- One stands at each end of a robot's battery and stops it sliding lengthwise on the base plate.
- Battery: 8.3 kg, 130 mm wide, 130 mm high. Datum: its end face, its middle line and the plate's top.
- A foam pad, 56 × 30 mm, sits between battery and keeper, centred 25 mm up. It is 6 mm thick and should be squeezed to 4 mm.
- The base plate is 8 mm steel, with two M5 threads 24 mm beyond the battery's end, 18 mm either side of the middle.
- Load: 244 N along the battery, from a 3 g knock in a van.
- Room: 90 mm wide, 80 mm high, 40 mm out from the battery's end.
- One of the two comes off whenever the battery is changed.
- Yearly need: 200.

A bent angle does this with one piece and two screws. I cut it from 3 mm mild steel, bend it once and zinc-plate it. It is 60 mm wide, which backs the whole 56 mm pad. The upright is 42 mm high, just above the pad's top edge at 40 mm.

The upright's face stands 4 mm from the battery, which sets the squeeze of the foam. The foot points away from the battery and is 28 mm long, so both screws can be reached from above with the battery in place.

At 3 g the pad pushes 23.5 mm above the middle of the foot's thickness. The foot is weakest across its two 5.5 mm holes: 244 × 23.5 / 73.5 mm³ = 78 MPa, a third of the yield. The push tips the foot about its far edge, 8 mm beyond the screws. That pulls each screw with 244 × 25 / 8 / 2 = 381 N, which is little for an M5.

The part in CadQuery (millimetres):

```python
"""Battery keeper. An angle at each end of the battery; its face x = 0 carries the pad."""

import cadquery as cq

KEEPER_T = 3
KEEPER_W = 60
KEEPER_H = 42
KEEPER_FOOT = 28
KEEPER_HOLE = (18, 20)
CLEAR = {3: 3.4, 4: 4.5, 5: 5.5, 6: 6.6, 10: 11}

KEEPER = [
    (0, KEEPER_H),
    (0, 0),
    (KEEPER_FOOT, 0),
    (KEEPER_FOOT, KEEPER_T),
    (KEEPER_T, KEEPER_T),
    (KEEPER_T, KEEPER_H),
]

y, x = KEEPER_HOLE
keeper = (
    cq.Workplane("XZ")
    .polyline(KEEPER)
    .close()
    .extrude(KEEPER_W / 2, both=True)
    # the bend: inner radius t, outer radius 2 t
    .edges("|Y")
    .edges(cq.selectors.NearestToPointSelector((0, 0, 0)))
    .fillet(2 * KEEPER_T)
    .edges("|Y")
    .edges(cq.selectors.NearestToPointSelector((KEEPER_T, 0, KEEPER_T)))
    .fillet(KEEPER_T)
    # screw holes in the foot
    .copyWorkplane(cq.Workplane("XY", origin=(0, 0, KEEPER_T)))
    .pushPoints([(x, y), (x, -y)])
    .hole(CLEAR[5], KEEPER_T)
)

result = keeper
```
